- What it does: clamps the woven tape of a cat toy's tail onto a turning hub.
- Datum: the hub's upper face, on the axis. The shaft's end and a boss of Ø8.8 mm lie in the same plane.
- Hub outline: Ø36 mm with two flats 28 mm apart and corners of R4.
- Two pegs, Ø3.4 mm, stand 13.5 mm to each side of the axis and rise 1.2 mm.
- Tape: 0.5 mm thick, in a recess 0.4 mm deep. It has an eye round the boss and a hole over one of the pegs, which hold it against a pull.
- One thread-forming screw, 2.6 mm, head Ø4.9 mm, goes into the shaft's end.
- Felt brushes over it at 107 rpm, in both directions; a ceiling lies 9.1 mm up.
- A cat pulls the tape with 30 N.
- 60,000 pieces a year.

One screw in the middle has to hold down a plate 36 mm long, so the plate needs something else to stop it turning. Two 3.6 mm holes over the hub's pegs do that, with chamfers underneath that lead them on. The pegs end 0.3 mm below the top, so only the screw's head sticks out.

The underside stays flat. It lands on rim, boss and shaft end, and the recess alone decides that the tape is squeezed by 0.1 mm, however hard the screw is driven.

The plate is acetal, 1.5 mm thick, injection moulded, with the hub's outline so that no step catches the felt. Its upper edge is rounded R0.5 for the same reason. The screw's hole is 2.9 mm, which leaves a ring of 1 mm under the head. With the 2.15 mm head on top, more than 5 mm stay free below the ceiling.

CAD program (FreeCAD, mm):

```python
"""Hub cap."""

import math

import FreeCAD as App
import Part
from FreeCAD import Vector

CLEAR_D = 2.9
LEAD_IN = 0.3
EDGE_R = 0.5
HUB_R = 18
HUB_FLATS = 28
PEG_X = 13.5
PEG_D = 3.4
CAP_T = 1.5


def bores(body, spots, d, mouth, end, lead_in=0):
    """Holes formed by straight core pins, with a chamfer at the mouth."""
    axis = Vector(0, 0, end - mouth)
    for x, y in spots:
        start = Vector(x, y, mouth)
        body = body.cut(Part.makeCylinder(d / 2, abs(end - mouth), start, axis))
        if lead_in:
            body = body.cut(Part.makeCone(d / 2 + lead_in, d / 2, lead_in, start, axis))
    return body


def hub_outline():
    r = 4
    flat_y = HUB_FLATS / 2
    # centre of the corner arc, tangent to the flat and to the rim
    cy = flat_y - r
    cx = math.sqrt((HUB_R - r) ** 2 - cy ** 2)
    # where the corner arc meets the rim, and its middle
    k = HUB_R / (HUB_R - r)
    tx, ty = cx * k, cy * k
    a = (math.atan2(cy, cx) + math.pi / 2) / 2
    mx, my = cx + r * math.cos(a), cy + r * math.sin(a)

    def arc(p, q, s):
        return Part.Arc(Vector(*p), Vector(*q), Vector(*s)).toShape()

    def line(p, q):
        return Part.LineSegment(Vector(*p), Vector(*q)).toShape()

    edges = [
        arc((tx, -ty, 0), (HUB_R, 0, 0), (tx, ty, 0)),
        arc((tx, ty, 0), (mx, my, 0), (cx, flat_y, 0)),
        line((cx, flat_y, 0), (-cx, flat_y, 0)),
        arc((-cx, flat_y, 0), (-mx, my, 0), (-tx, ty, 0)),
        arc((-tx, ty, 0), (-HUB_R, 0, 0), (-tx, -ty, 0)),
        arc((-tx, -ty, 0), (-mx, -my, 0), (-cx, -flat_y, 0)),
        line((-cx, -flat_y, 0), (cx, -flat_y, 0)),
        arc((cx, -flat_y, 0), (mx, -my, 0), (tx, -ty, 0)),
    ]
    return Part.Face(Part.Wire(edges))


def make_hub_cap():
    cap = hub_outline().extrude(Vector(0, 0, CAP_T))
    top_edges = [e for e in cap.Edges if e.CenterOfMass.z > CAP_T - 0.01]
    cap = cap.makeFillet(EDGE_R, top_edges)
    cap = bores(cap, [(PEG_X, 0), (-PEG_X, 0)], PEG_D + 0.2, 0, CAP_T, LEAD_IN)
    cap = bores(cap, [(0, 0)], CLEAR_D, 0, CAP_T)
    return cap


result = make_hub_cap()
Part.show(result)
```
